- Cover and lower load shelf of an indoor cart; carries the controls. 600 a year.
- Heights are from the ground, offsets from the middle. A 430 × 370 mm frame stands flush on top at 160, with M5 screws at x ±204, y 0 and ±120.
- Sides reach down to 30. Bumpers under both ends top out at 44.2, plus 0.8 screw heads.
- Top: hatch 164 × 139, central; lead bushings for 11 mm holes at x -186, y ±152.
- Both ends: M18 sensors ±60, ±194 and 81 × 10.5 light slots ±127, at 118; M22 buttons ±193 at 74; M3 screws ±40.5 at 56.
- Front: switch 11 × 28 at 118; M12 socket, 11 across flats, at 88; M3 ±40.5 at 71.
- Rear: display 34 wide, 54 to 142, round foot; M3 ±27 at 97.
- Shelf load 490 N, on separate stiffeners beneath.

Nearly every feature is a hole in a flat face, so I cut them all in one blank and fold the four walls down from the top. Laser and press brake suit 600 a year; a drawing tool for this size would not. The sheet is 1.2 mm DC01, which folds at a 1.2 mm inside radius and welds cleanly. The stiffeners carry the shelf load, so the skin needn't be thicker.

The end panels lap over the edges of the side walls with a 0.2 mm gap, and the corners are welded and ground.

Round openings for controls have 0.3 mm of play on the diameter. The socket's hole keeps its two flats, so it can't turn when its nut is tightened. The hatch has 0.5 mm all round. The frame's screw holes are 6.4 mm, for self-clinching M5 nuts, since 1.2 mm is too thin for an M5 thread.

The end panels stop at 45.8 mm: 1.6 above the bumper, and 0.8 above its screw heads.

The part in FreeCAD (millimetres):

```python
"""Base shell."""

import math

import FreeCAD as App
import Part
from FreeCAD import Vector

WIDTH = 430
LENGTH = 370
SKIRT_Z = 30
DECK_Z = 160
SKIN = 1.2
CORNER_GAP = 0.2  # between the walls of a folded box; these seams and the corner reliefs are welded shut and ground, but drawn open
SIDE_X, END_Y = WIDTH / 2, LENGTH / 2
WALL_Y = END_Y - SKIN
BOTH = (-1, 1)  # left and right, or front and rear
CLEAR = {3: 3.4, 4: 4.5, 5: 5.5, 6: 6.6}  # clearance holes by thread
CLINCH = {3: (4.2, 6.3, 1.5), 4: (5.4, 7.9, 2), 5: (6.4, 8.7, 2), 6: (8.7, 11, 4)}  # self-clinching nuts: hole, body, height
EYE_X = (-194, -60, 60, 194)
EYE_Z = 118
EYE_D = 18
LIGHT_X, LIGHT_L, LIGHT_H = 127, 81, 10.5
MUSHROOM_X = 193
MUSHROOM_Z = 74
MUSHROOM_D = 22
ROCKER_CUT = (11.2, 28)
SOCKET_Z = 88  # 5.5 x 2.5 barrel socket, M12 x 1
DISPLAY_W = 34
DISPLAY_FOOT = 54
DISPLAY_TOP = 142
DISPLAY_SCREW_X, DISPLAY_SCREW_Z = 27, 97
PANEL_SCREW_X, PANEL_SCREW_Z = 40.5, (56, 71)
PANEL_PLAY = 0.3
HATCH_W = 165
HATCH_L = 140
GROMMET_X = -186
GROMMET_Y = 152
GROMMET_HOLE = 11
FRAME_SCREW_X, FRAME_SCREW_Y = 204, (-120, 0, 120)
BUMPER_H = 14.2
BUMPER_Z = SKIRT_Z + BUMPER_H
BUMPER_GAP = 1.6
SOCKET_NECK = 12  # major diameter of the neck's thread
SOCKET_FLATS = 11  # across the neck's two flats
HANGER_SCREWS = [(s * PANEL_SCREW_X, z, end) for end, rows in zip(BOTH, (PANEL_SCREW_Z, PANEL_SCREW_Z[:1])) for z in rows for s in BOTH]
PANEL_SCREWS = [*HANGER_SCREWS, *[(s * DISPLAY_SCREW_X, DISPLAY_SCREW_Z, 1) for s in BOTH]]


def face_of(edges):
    return Part.Face(Part.Wire(edges))


def outline(*corners):
    """A face through the right-angled corners (x, y) or (x, y, radius)."""
    points = [Vector(c[0], c[1], 0) for c in corners]
    bends = []
    for i, corner in enumerate(corners):
        point = points[i]
        radius = corner[2] if len(corner) == 3 else 0
        before = (points[i - 1] - point).normalize()
        after = (points[(i + 1) % len(points)] - point).normalize()
        middle = point + (before + after) * (radius * (1 - math.sqrt(0.5)))
        bends.append((radius, point + before * radius, middle, point + after * radius))
    edges = []
    for (radius, start, middle, stop), following in zip(bends, bends[1:] + bends[:1]):
        if radius:
            edges.append(Part.Arc(start, middle, stop).toShape())
        edges.append(Part.makeLine(stop, following[1]))
    return face_of(edges)


def folded(t, half, foot, top):
    """The section of a sheet that is folded down at both sides."""
    return outline(
        (half, foot), (half, top, 2 * t), (-half, top, 2 * t), (-half, foot),
        (t - half, foot), (t - half, top - t, t), (half - t, top - t, t), (half - t, foot),
    )


def disc(d, x, y):
    return Part.Face(Part.Wire(Part.makeCircle(d / 2, Vector(x, y, 0))))


def round_ended(length, height, straight):
    """A face with two flats of the straight length and an arc at either end."""
    x, y = straight / 2, height / 2
    return face_of([
        Part.Arc(Vector(x, -y, 0), Vector(length / 2, 0, 0), Vector(x, y, 0)).toShape(),
        Part.makeLine(Vector(x, y, 0), Vector(-x, y, 0)),
        Part.Arc(Vector(-x, y, 0), Vector(-length / 2, 0, 0), Vector(-x, -y, 0)).toShape(),
        Part.makeLine(Vector(-x, -y, 0), Vector(x, -y, 0)),
    ])


def double_d(d, flats):
    return round_ended(d, flats, math.sqrt(d**2 - flats**2))


def panel(end):
    """The place of an end panel: Z outward, Y up."""
    turn = App.Rotation(Vector(0, 0, 1), 90 * (1 + end)) * App.Rotation(Vector(1, 0, 0), 90)
    return App.Placement(Vector(0, end * END_Y, 0), turn)


def display_face(more=0.0):
    half, foot = DISPLAY_W / 2 + more, DISPLAY_FOOT + DISPLAY_W / 2
    top, radius = DISPLAY_TOP + more, 1 + more
    inset = radius * (1 - math.sqrt(0.5))
    return face_of([
        Part.Arc(Vector(-half, foot, 0), Vector(0, foot - half, 0), Vector(half, foot, 0)).toShape(),
        Part.makeLine(Vector(half, foot, 0), Vector(half, top - radius, 0)),
        Part.Arc(Vector(half, top - radius, 0), Vector(half - inset, top - inset, 0), Vector(half - radius, top, 0)).toShape(),
        Part.makeLine(Vector(half - radius, top, 0), Vector(radius - half, top, 0)),
        Part.Arc(Vector(radius - half, top, 0), Vector(inset - half, top - inset, 0), Vector(-half, top - radius, 0)).toShape(),
        Part.makeLine(Vector(-half, top - radius, 0), Vector(-half, foot, 0)),
    ])


def cutters(faces):
    """Tools that reach one skin below the XY plane."""
    return Part.makeCompound([f.translated(Vector(0, 0, -SKIN)).extrude(Vector(0, 0, SKIN)) for f in faces])


panel_z, bend_z = BUMPER_Z + BUMPER_GAP, DECK_Z - 3 * SKIN

# deck and side walls
reach = END_Y - 3 * SKIN
deck = folded(SKIN, SIDE_X, SKIRT_Z, DECK_Z).extrude(Vector(0, 0, 2 * reach))
deck.Placement = App.Placement(Vector(0, reach, 0), App.Rotation(Vector(1, 0, 0), 90))

# end panels
reach = SIDE_X - 3 * SKIN
ends = folded(SKIN, END_Y, panel_z, DECK_Z).extrude(Vector(0, 0, 2 * reach))
ends.Placement = App.Placement(
    Vector(-reach, 0, 0),
    App.Rotation(Vector(0, 0, 1), 90) * App.Rotation(Vector(1, 0, 0), 90),
)

walls = []
side_y = WALL_Y - CORNER_GAP
for s in BOTH:  # below the corner reliefs the end panels overlap the side walls
    y = s * (END_Y - SKIN / 2) - SKIN / 2
    walls.append(Part.makeBox(WIDTH, SKIN, bend_z - panel_z, Vector(-SIDE_X, y, panel_z)))
    x = s * (SIDE_X - SKIN / 2) - SKIN / 2
    walls.append(Part.makeBox(SKIN, 2 * side_y, bend_z - SKIRT_Z, Vector(x, -side_y, SKIRT_Z)))
shell = deck.multiFuse([ends, *walls]).removeSplitter()

x, y = HATCH_W / 2, HATCH_L / 2
openings = [outline((-x, -y, 1), (x, -y, 1), (x, y, 1), (-x, y, 1))]
openings += [disc(CLINCH[5][0], s * FRAME_SCREW_X, y) for s in BOTH for y in FRAME_SCREW_Y]
openings += [disc(GROMMET_HOLE, GROMMET_X, s * GROMMET_Y) for s in BOTH]
shell = shell.cut(cutters(openings).translated(Vector(0, 0, DECK_Z)))

for end in BOTH:
    openings = [disc(EYE_D + PANEL_PLAY, x, EYE_Z) for x in EYE_X]
    for s in BOTH:
        light = round_ended(LIGHT_L, LIGHT_H, LIGHT_L - LIGHT_H)
        openings.append(light.translated(Vector(s * LIGHT_X, EYE_Z, 0)))
        openings.append(disc(MUSHROOM_D + PANEL_PLAY, s * MUSHROOM_X, MUSHROOM_Z))
    openings += [disc(CLEAR[3], x, z) for x, z, e in PANEL_SCREWS if e == end]
    if end < 0:
        x, y = ROCKER_CUT[0] / 2, ROCKER_CUT[1] / 2
        openings.append(outline((-x, EYE_Z - y), (x, EYE_Z - y), (x, EYE_Z + y), (-x, EYE_Z + y)))
        socket = double_d(SOCKET_NECK + PANEL_PLAY, SOCKET_FLATS + PANEL_PLAY)
        openings.append(socket.translated(Vector(0, SOCKET_Z, 0)))
    else:
        openings.append(display_face(PANEL_PLAY))
    tools = cutters(openings)
    tools.Placement = panel(end)
    shell = shell.cut(tools)

result = shell.removeSplitter()
Part.show(result)
```
